Two hand clamps pull a vacuum chamber's door onto its seal until air pressure takes over. Each has a bolt that swings into a fork on the door and is tightened with a knob. Design the bolt; we need 40 a year. Distances count from its pivot.

- Pivot: 6 mm pin across a slot 10.6 mm wide.
- Fork: slot 11 mm wide, from 24 to 45 mm. The knob presses on the face at 45 mm.
- Knob: aluminium, M10 thread 33 mm deep. It is slackened by four turns (6 mm) before the bolt swings out, and must stay on.
- Swing: 55°, ended by a 4 mm pin. In that position the pin's centre lies 13 mm along the bolt and 7 mm beside its centre line.
- Load: up to 4 N·m by hand on the knob, about 4/(0.2 x 0.010) = 2 kN of pull.
- Room air, often handled.

The bolt is a tension rod with an eye, and nearly all of it is round. So it is turned from 304 bar with a ball for a head; the mill then only cuts two flats and the pivot hole. Bare 304 stands constant handling, with no coating to wear off the thread.

- **Eye:** an 18 mm ball cut to 10 mm thick, which leaves 0.3 mm on each side in the pivot's slot. The hole is 6.2 mm, so the bolt swings freely on its pin.
- **Shank:** 10 mm, with 0.5 mm on each side in the fork. Its side meets the stop pin at 55°, since 7 - 2 = 5 mm.
- **Length:** 75 mm from the pivot puts 30 mm of thread in the tightened knob. After four turns 24 mm are still engaged. The knob's thread is 3 mm deeper than the bolt reaches, so it clamps before it bottoms.
- **Thread:** the last 40 mm, so it starts 10 mm behind the knob's face.

The weakest section is the thread's core: 2000 N/52 mm² = 38 MPa.

CAD program (CadQuery, mm):

```python
"""Swing bolt."""

import math

import cadquery as cq

EYE_D = 18
EYE_T = 10
BOLT_L = 75

# Where the shank meets the ball
neck = math.sqrt((EYE_D / 2) ** 2 - 5**2)

bolt = (
    cq.Workplane("XY")
    .moveTo(0, EYE_D / 2)
    .threePointArc((EYE_D / 2, 0), (5, -neck))
    .lineTo(5, 1 - BOLT_L)  # M10
    .lineTo(4, -BOLT_L)
    .lineTo(0, -BOLT_L)
    .close()
    .revolve(360, (0, 0), (0, 1))
    .intersect(cq.Workplane("XY").box(2 * EYE_D, 3 * BOLT_L, EYE_T))
    .cut(cq.Workplane("XY").circle(6.2 / 2).extrude(EYE_T, both=True))
)

result = bolt
```
